Design the lift-off front door of a wafer dryer's lower cabinet. One person takes it away by hand for service.

Heights are above the base rail on which the door's foot stands; depths are behind the deck's front edge. The side panels are 380 mm apart. The door lies against the deck's edge, at heights 753 to 765, and below a knee at about 275 against two stops that slope inward by 16°. Its foot drops behind a sill 12 high, whose back is at depth 63 up to height 3 and is bevelled from there to depth 59 at the top.

Two bought flush latches hook under the deck. Their bodies are 28 x 70, centred 152 either side of the middle at height 678, and their barbs grip a 12 mm wall.

With the door shut, a standing operator must see the control panel, centred at height 280 and depth 87 and facing 32° upward. A clear pane, 236 x 222 x 3, has M4 screw holes 222 x 180 apart.

Splashes are likely. 200 a year.

The latches grip a 12 mm wall, so the door is one 12 mm polypropylene sheet. It shrugs off splashes and weighs about 2.7 kg (0.251 m² x 0.012 m x 905 kg/m³), light enough to lift off. It is cut flat, then bent hot over a form, which leaves no seam at the knee.

The upper leaf is 497 mm long and the lower 286 mm, with 16° between them to match the stops. The knee's radius is 12 mm inside and 24 mm outside. A width of 378 mm leaves 1 mm at each side panel. The foot has 3 mm of play behind the sill, so it can be dropped in with the door tilted.

The window is 206 x 198 mm and starts 301 mm above the rail. Through it the control panel's centre is visible from about 13° to 65° above level, which suits someone standing in front.

The pane's four M4 holes are 9.3 mm deep and stay blind, so the outer face is unbroken.

The model, in OpenSCAD:

```openscad
// Access door. Origin in the middle of its outer top edge, 772 above the base rail
// and 12 in front of the deck's edge; y runs into the door, z up.

$fn = 96;

THICK = 12;
KNEE_ANGLE = 16;
ACCESS_W = 378;
ACCESS_UPPER = 497;
ACCESS_LOWER = 286;
ACCESS_WINDOW = [206, 198];
ACCESS_WINDOW_Z = -372;
ACCESS_SCREWS = [for (x = [-111, 111], z = [-90, 90]) [x, ACCESS_WINDOW_Z + z]];
LATCH_X = 152;
LATCH_Z = -95;
SIDES = [-1, 1];
eps = 0.01;

// Points of the knee's bend, both faces round the same centre.
knee_centre = [2 * THICK, -ACCESS_UPPER + 2 * THICK * tan(KNEE_ANGLE / 2)];
knee_steps = 8;

function knee_arc(r, from, to) = [
    for (i = [0 : knee_steps])
        let (a = from + (to - from) * i / knee_steps)
        knee_centre - r * [cos(a), sin(a)]
];

ACCESS_FOOT = [
    ACCESS_LOWER * sin(KNEE_ANGLE),
    -ACCESS_UPPER - ACCESS_LOWER * cos(KNEE_ANGLE)
];

section = concat(
    [[0, 0]],
    knee_arc(2 * THICK, 0, KNEE_ANGLE),
    [ACCESS_FOOT, ACCESS_FOOT + THICK * [cos(KNEE_ANGLE), sin(KNEE_ANGLE)]],
    knee_arc(THICK, KNEE_ANGLE, 0),
    [[THICK, 0]]
);

module rounded(size, radius) {
    offset(r = radius)
        square([size[0] - 2 * radius, size[1] - 2 * radius], center = true);
}

// A hole into the inner face, towards -y.
module drill(d, depth) {
    rotate([90, 0, 0])
        translate([0, 0, -eps])
            cylinder(d = d, h = depth + eps);
}

module door() {
    difference() {
        rotate([90, 0, 90])
            linear_extrude(height = ACCESS_W, center = true)
                polygon(section);

        // window
        translate([0, THICK + eps, ACCESS_WINDOW_Z])
            rotate([90, 0, 0])
                linear_extrude(height = THICK + 2 * eps)
                    rounded(ACCESS_WINDOW, 3);

        // latches
        for (s = SIDES)
            translate([s * LATCH_X - 14, -eps, LATCH_Z - 34])
                cube([28, THICK + 2 * eps, 70]);

        // window screws
        for (p = ACCESS_SCREWS)
            translate([p[0], THICK, p[1]])
                drill(4, 9.3);
    }
}

door();
```
